Please design the near half of the head that carries a spring-driven arm on a laboratory stand. Its opposite half meets it on the centre plane. Datum: the arm's pivot, x toward the stand, z up, w out from the centre plane; all in mm.

- Stand rod: 12 diameter, along x at z = 18, its end at x = 82. A 3 mm cross pin, 20 long, sits at x = 94.
- Arm: hangs on an M4 screw at the datum. Its cheek's outside is at w = 26, and a 5 mm lock nut and 0.8 mm washer go between cheek and head. After 60° of swing the cheek lands at x = −29, z = −6.5.
- Spring: a 1 mm wire loop on a 9.1 mm coil, hooked at (−27, −11) on the centre plane, pulling 21 N toward the stand.
- Folded arm's tip: presses up with 5 N at x = −85, z = −24.
- Five flat leads rise through the head near x = 50.

Dry room, two a year.

The arm, its nuts and the leads all need the middle of the head free, so behind the nose the half is an open frame. At the pivot the frame's inside is at w = 32.4: the cheek at 26, the nut and washer at 5.8, and 0.6 of play. Outside, a 9 mm flat seat at w = 38 gives the screw's nut a square face on the sloping flank.

It is printed in PLA on its split face, which suits two a year. The nose is hollow and open underneath, so it needs no closed cavity. Its back is left 10 mm thick or more, because the cheek lands there and the spring's eye grows out of it. A guard stands beside the spring's loop.

The rod's socket is 12.2 mm in bore and about 35 mm deep, with at least 4.5 mm of wall round it. The cross pin sits half in each side and stops the head from turning on the rod. A 3 mm dowel in the nose lines the halves up for gluing.

The model, in build123d:

```python
"""Near head half."""

import functools
import math
from build123d import *

M4_NUT_H = 3.2
LOCK_NUT_H = 5
WASHER_T = 0.8
DOWEL_L = 12
ROD_PIN_L = 20
PIVOT_HOLE = 4.3
DOWEL_HOLE = 3.2
DOWEL_BOSS = 7.6
LEAD_IN = 0.4
POINT = 0.3  # a print's sharp ends are broken by this much
END_PLAY = 0.6  # under a dowel, and on each side of the cheeks
HEAD_ROWS = [  # upper and lower corner at each crease, nose first
    [(-85, 21, -9), (-87.5, 21, -23.6)],
    [(-66.5, 30, -6), (-70, 31, -23)],
    [(-30.5, 38, 0.3), (-38.5, 41, -22)],
    [(-4, 38, 15.8), (-9.7, 39, -15.7)],
    [(48, 33, 25.7), (47.5, 33, 2.2)],
    [(76, 19, 28.6), (77, 19, 5)],
    [(116, 12, 29.6), (119, 12, 6.2)]]
CHEEK_OUT = 26
WALL_IN = CHEEK_OUT + END_PLAY + LOCK_NUT_H + WASHER_T
NUT_SEAT_W, NUT_SEAT_D, NUT_PAD = 38, 9, 2  # the pad fills up to the seat where the flank falls away
NOSE_BACK = -29
FRAME_OPENING = [(NOSE_BACK, 0), (NOSE_BACK, WALL_IN), (8, WALL_IN), (26, 30.4), (46, 27), (74, 14), (74, 0)]  # (x, w)
NOSE_ROOM = [[(-82, 19, -11.5), (-85, 19, -26)], [(-66, 27, -8.8), (-69.5, 28, -26)], [(-39, 33, -4), (-42, 36, -26)]]  # open underneath
CREST, CREST_W = [(-69, -8), (-69, -2.6), (-68, -2), (-30.3, 5.4), (NOSE_BACK, 4), (NOSE_BACK, -8)], 5
ANCHOR, ANCHOR_R, ANCHOR_W = (-27, -11), 3.4, 2.2  # the head spring's eye
ANCHOR_GUARD, ANCHOR_GUARD_IN, ANCHOR_GUARD_T = [(-30, -16), (-30, -6), (-25, -8), (-25, -14)], 6, 3
SPRING_EYE = 2.6
HEAD_DOWEL = (-58, -9)
ROD_Z = 18
ROD_START = 82
ROD_L = 120
ROD_PIN_AT = 12
ROD_SOCKET = 12.2


def polar(r, angle, origin=(0, 0)):
    return origin[0] + r * math.cos(math.radians(angle)), origin[1] + r * math.sin(math.radians(angle))


def facing(side, at, w, angle=0):
    """A place w from the centre plane with its z pointing outward, on the near (-1) or far (1) side."""
    along = polar(1, angle)
    return Plane(origin=(at[0], side * w, at[1]), x_dir=(along[0], 0, along[1]), z_dir=(0, side, 0)).location


def flank(w):
    """The side view's sketch plane, w out from the centre plane on the near side."""
    return Plane.XZ.offset(w)


def faceted(rows):
    """The near half of a body whose corners run straight from row to row."""
    loops = [[(row[0][0], 0, row[0][2]), *((x, -w, z) for x, w, z in row), (row[-1][0], 0, row[-1][2])] for row in rows]
    return Solid.make_loft([Wire.make_polygon(loop) for loop in loops], ruled=True)


def blunted(part, up=0):
    """The block that breaks a piece's points: fore and aft, and by up above and below."""
    box = part.bounding_box()
    return Solid.make_box(box.size.X - 2 * POINT, box.size.Y + 2, box.size.Z - 2 * up + 2 * (not up), Plane(box.min + Vector(POINT, -1, up or -1)))


def sunk_hole(d, depth):
    """A hole with its lead-in, from z = 0 down."""
    r = d / 2
    outline = Face(Wire.make_polygon([(0, 0, 1), (r + LEAD_IN, 0, 1), (r + LEAD_IN, 0, 0), (r, 0, -LEAD_IN), (r, 0, -depth), (0, 0, -depth)]))
    return Solid.revolve(outline, 360, Axis.Z)


NEAR, FAR = -1, 1
FAR_OUT = 60  # beyond any piece's flank


@functools.cache
def make_near_head_half():
    with BuildPart() as head:
        add(faceted(HEAD_ROWS))
        add(blunted(head.part), mode=Mode.INTERSECT)
        with BuildSketch(Plane.XY):  # the frame's opening
            Polygon(*[(x, -w) for x, w in FRAME_OPENING], align=None)
        extrude(amount=FAR_OUT, both=True, mode=Mode.SUBTRACT)
        with BuildPart(mode=Mode.SUBTRACT):  # hollow under the nose, round a boss for the dowel
            add(faceted(NOSE_ROOM))
            with BuildSketch(flank(0)):
                with Locations(HEAD_DOWEL):
                    Circle(DOWEL_BOSS / 2)
            extrude(amount=FAR_OUT, mode=Mode.SUBTRACT)
        with BuildSketch(flank(0)):  # crest along the nose
            Polygon(*CREST, align=None)
        extrude(amount=CREST_W)
        with BuildSketch(flank(ANCHOR_GUARD_IN)):  # guard beside the spring's loop
            Polygon(*ANCHOR_GUARD, align=None)
        extrude(amount=ANCHOR_GUARD_T)
        with BuildSketch(flank(0)):  # eye for the head spring
            with Locations(ANCHOR):
                Circle(ANCHOR_R)
                Rectangle(2 * ANCHOR_R, 2 * ANCHOR_R, align=(Align.MAX, Align.CENTER))
                Circle(SPRING_EYE / 2, mode=Mode.SUBTRACT)
        extrude(amount=ANCHOR_W)
        with BuildSketch(flank(NUT_SEAT_W)) as seat:  # flat seat for the pivot's outer nut, on a pad
            Circle(NUT_SEAT_D / 2)
        extrude(amount=M4_NUT_H, mode=Mode.SUBTRACT)
        extrude(seat.sketch, amount=-NUT_PAD)
        with Locations(facing(NEAR, (0, 0), NUT_SEAT_W)):
            add(sunk_hole(PIVOT_HOLE, NUT_SEAT_W), mode=Mode.SUBTRACT)
        with BuildSketch(Plane.YZ.offset(ROD_START)):  # socket for the 12 mm rod
            with Locations((0, ROD_Z)):
                Circle(ROD_SOCKET / 2)
        extrude(amount=ROD_L, mode=Mode.SUBTRACT)
        with Locations(facing(FAR, HEAD_DOWEL, 0)):
            add(sunk_hole(DOWEL_HOLE, DOWEL_L / 2 + END_PLAY), mode=Mode.SUBTRACT)
        with Locations(facing(FAR, (ROD_START + ROD_PIN_AT, ROD_Z), 0)):
            add(sunk_hole(DOWEL_HOLE, ROD_PIN_L / 2 + END_PLAY), mode=Mode.SUBTRACT)
    return head.part


result = make_near_head_half()
```
